- Closes the bottom of a small two-wheel robot's wooden box. Its front end is also the robot's third foot, and slides on the desk.
- Datum: the middle of the floor; x to the rear, y to the left.
- Four walls, 5 mm thick, stand round it. Their inner faces are 95.6 mm apart in x and 70.2 mm in y. The floor's upper face lies 3 mm above their lower edges.
- Notches in those edges, 15.24 mm wide and 3 mm high: in the side walls at x = -30.48, 0 and 30.48; in the end walls at y = -15.24 and 15.24.
- A stand for a circuit board rests on top. It has 2 mm pilot holes at (-38.3, 18.3), (-38.3, 0.9) and (-30.6, 12.4), for 2.5 × 12 countersunk screws from below.
- The box leans 8.5° nose down, with about 1 N on the front end.
- Dry desk; one a year.

The walls fix the outline, so the thickness is the real choice. In 3 mm sheet the underside would be level with the walls' lower edges, and the front wall, which stands further forward, would drag on the desk. In 5 mm plywood the floor stands 2 mm lower and slides on its own front fingers.

One piece a year suits the laser. The body is 95.4 × 70 mm and the fingers are 15.04 mm wide, which leaves 0.2 mm play in each notch for glue. They reach 3 mm into the 5 mm walls, to 101.6 × 76.2 mm overall.

The front screws sit about 12.5 mm behind the sliding edge, where the underside is only 12.5 × sin 8.5° = 1.8 mm off the desk. So the three 2.8 mm holes are countersunk to 5.2 mm after cutting, and the heads lie below the surface.

The model, in build123d:

```python
"""Floor. Its underside, on which the nose slides, is at z = PLY."""

from build123d import *

INCH = 25.4
BOX_L = 4 * INCH
BOX_W = 3 * INCH
PLY = 5
NOTCH = 3  # shallower than the sheet is thick: each corner shows a step
FINGER = 0.6 * INCH
PLAY = 0.2  # of a finger in its notch
LONG_FINGERS, SHORT_FINGERS = 3, 2
IN_L, IN_W = BOX_L - 2 * NOTCH, BOX_W - 2 * NOTCH
WALL_X = IN_W / 2
MID_Y = PLY + IN_L / 2
PCB_T = 1.6
BOARD_GAP = 0.7  # to the walls
MCU_L = 51.5
MCU_W = 28.5
MCU_Y, MCU_Z, MCU_PITCH, MCU_ROLL = 6.6, 51, 10, 8  # of its front corner at the right wall
MCU_HOLE_GRID = (23.5, 47)
MCU_HOLES = [((MCU_W + i * MCU_HOLE_GRID[0]) / 2, (MCU_L + j * MCU_HOLE_GRID[1]) / 2) for j in (-1, 1) for i in (-1, 1)]
SUPPLY_X, SUPPLY_Z, SUPPLY_TILT = 28, 51, 25  # of its high edge
SUPPLY_HOLES = [(-11.5, 3.3), (-30.7, 3.3), (-18, 22)]
MOUNT_HOLE = 2.8
MOUNT_SINK = 5.2
BOSS_W = 5.5


def finger_places(count):
    """Middles of the fingers along an edge."""
    return [(2 * k - count + 1) * FINGER for k in range(count)]


def deck_outline():
    """The floor's outline; x runs to the rear, y across."""
    with BuildSketch() as deck:
        Rectangle(IN_L - PLAY, IN_W - PLAY)
        with Locations(*[(x, 0) for x in finger_places(LONG_FINGERS)]):
            Rectangle(FINGER - PLAY, BOX_W)
        with Locations(*[(0, y) for y in finger_places(SHORT_FINGERS)]):
            Rectangle(BOX_L, FINGER - PLAY)
    return deck.sketch


MCU = Location((BOARD_GAP - WALL_X, MCU_Y, MCU_Z - PCB_T), (-MCU_PITCH, 0, 0)) * Rot(0, MCU_ROLL, 0) * Pos(0, 0, PCB_T)
SUPPLY = Location((SUPPLY_X, PLY + BOARD_GAP, SUPPLY_Z), (0, -SUPPLY_TILT, 0))  # its part side
MCU_SEATS, SUPPLY_SEATS = [[board * Pos(x, y, -PCB_T) for x, y in holes] for board, holes in ((MCU, MCU_HOLES), (SUPPLY, SUPPLY_HOLES))]
REST_SCREWS = [(at.position.X, at.position.Y + way * BOSS_W) for at, way in zip(SUPPLY_SEATS, (1, 1, -1))]  # behind or ahead of each pillar

with BuildPart() as panel:
    extrude(deck_outline(), amount=PLY)
    with Locations(*[(y - MID_Y, x, PLY) for x, y in REST_SCREWS]):
        CounterSinkHole(MOUNT_HOLE / 2, MOUNT_SINK / 2, counter_sink_angle=90)  # for the circuit board's stand

result = panel.part
```
